At the wrist of a 25 kg robot, one hub joins the tilting head to its drive gear and carries a second shaft through its middle. Axial positions count from the head's face, z 0, toward the gear.

- Head: bore 82 for centring, with an O-ring 82 x 1 in its mouth; six M5 screws at radius 47.5, at 85° and every 38° on, set in threadlocker, which seals their through threads; 4 mm dowel at 180°.
- Lip seal 108 x 122 x 5, from z 1.
- Crossed roller bearing 70 x 100 x 13, from z 11.5.
- Ring gear: face at z 21, six M5 threads on a 54 circle, the first at 0°, two 4 mm dowels at 30° and 210°. Its own 70 mm spigot fills the rest of the bearing.
- Inside: two taper bearings for a 20 mm shaft, cups 37 x 9, at z 0 to 9 and 12 to 21, back to back.

Peak torque is 180 N m, both ways. Greased inside, coolant outside. 3,000 a year.

Five neighbours share one axis, so the hub is a turned piece. The journal, the seal land and the outer cup seat come from one chucking. 42CrMo4 gives strong M5 threads in a flange only 7 mm thick. The finish is black oxide.

The 108 mm flange is seal land and bolting face at once, with 1 mm to spare at each side of the seal. A spigot, 3 long, centres the head. Behind the flange a 78 mm shoulder meets only the bearing's inner ring. The journal is 70.02 mm for a press fit and 9.5 long, which leaves the last 3.5 of the bearing to the gear's spigot.

Inside, a rib 3 wide with a 32 mm bore separates the two 37 mm cup seats and takes thrust both ways. The gear's screws pass right through from the head's side, with their heads sunk 5 mm.

The model, in CadQuery:

```python
"""J5 hub. z = 0 on the end of the spigot, so the head's face, the brief's z 0, is at z = 3 here; z points toward the gear.

HUB_FACE, J5_BEARING_Y and HUB_END are places on the hub's axis, counted from the wrist's centre and falling toward the gear.
"""

import math
import cadquery as cq

LEAD_IN = 0.5  # chamfer of seats, spigots and shaft ends
PLAY = 0.04
TIGHT = 0.02  # goes on a shaft that is pressed into a bearing or a hub

HUB_FACE = -56
J5_BEARING_Y = -67.5
HUB_END = -77
J5_BEARING_BORE = 70
J5_SEAL_BORE = 108
IDLER_BEARING_OUTSIDE, IDLER_BEARING_WIDTH, IDLER_SHOULDER = 37, 12, 3  # ISO 355 taper roller bearing 32904
HUB_SHOULDER = 78
J5_RING_CIRCLE = 54
HUB_SPIGOT = 82
TILT_CIRCLE = 95

# heights of the hub's steps
head, head_end = 3, 10
seat = HUB_FACE + head - J5_BEARING_Y
end = HUB_FACE + head - HUB_END
web, web_end = IDLER_BEARING_WIDTH, IDLER_BEARING_WIDTH + IDLER_SHOULDER

# radii of the hub's steps
spigot_r = (HUB_SPIGOT - PLAY) / 2
head_r = J5_SEAL_BORE / 2
shoulder_r = HUB_SHOULDER / 2
seat_r = (J5_BEARING_BORE + TIGHT) / 2
cup_r = IDLER_BEARING_OUTSIDE / 2
web_r = 32 / 2

outside = [
    (spigot_r - LEAD_IN, 0),
    (spigot_r, LEAD_IN),
    (spigot_r, head),
    (head_r - LEAD_IN, head),
    (head_r, head + LEAD_IN),
    (head_r, head_end - LEAD_IN),
    (head_r - LEAD_IN, head_end),
    (shoulder_r, head_end),
    (shoulder_r, seat - LEAD_IN),
    (shoulder_r - LEAD_IN, seat),
    (seat_r, seat),
    (seat_r, end - LEAD_IN),
    (seat_r - LEAD_IN, end),
]
inside = [
    (cup_r + LEAD_IN, 0),
    (cup_r, LEAD_IN),
    (cup_r, web),
    (web_r + LEAD_IN, web),
    (web_r, web + LEAD_IN),
    (web_r, web_end - LEAD_IN),
    (web_r + LEAD_IN, web_end),
    (cup_r, web_end),
    (cup_r, end - LEAD_IN),
    (cup_r + LEAD_IN, end),
]
hub = cq.Workplane("XZ").polyline(outside + inside[::-1]).close().revolve(360, (0, 0), (0, 1))

# ring gear screws
hub = (
    hub.faces("<Z")
    .workplane(origin=(0, 0, 0))
    .polarArray(J5_RING_CIRCLE / 2, 0, 360, 6)
    .cboreHole(5.5, 9.5, 5)
)

# ring gear dowels: reamed 5 deep, drilled 1 deeper
dowel_hole = (
    cq.Workplane("XZ")
    .polyline([(0, 0), (2, 0), (2, -5), (1.9, -5), (1.9, -6), (0, -6 - 1.9 * math.tan(math.radians(20)))])
    .close()
    .revolve(360, (0, 0), (0, 1))
    .val()
)
ring_dowels = (
    cq.Workplane("XY", origin=(0, 0, end))
    .polarArray(J5_RING_CIRCLE / 2, 30, 360, 2)
    .eachpoint(lambda loc: dowel_hole.moved(loc))
)
hub = hub.cut(ring_dowels)

# housing threads
housing_threads = (
    cq.Workplane("XY", origin=(0, 0, head))
    .polarArray(TILT_CIRCLE / 2, 85, 38, 6, fill=False)
    .circle(5 / 2)
    .extrude(8.5)
)
hub = hub.cut(housing_threads)

# housing dowel
housing_dowel = cq.Workplane("XY", origin=(-TILT_CIRCLE / 2, 0, head)).circle(4 / 2).extrude(7.5)
result = hub.cut(housing_dowel)
```
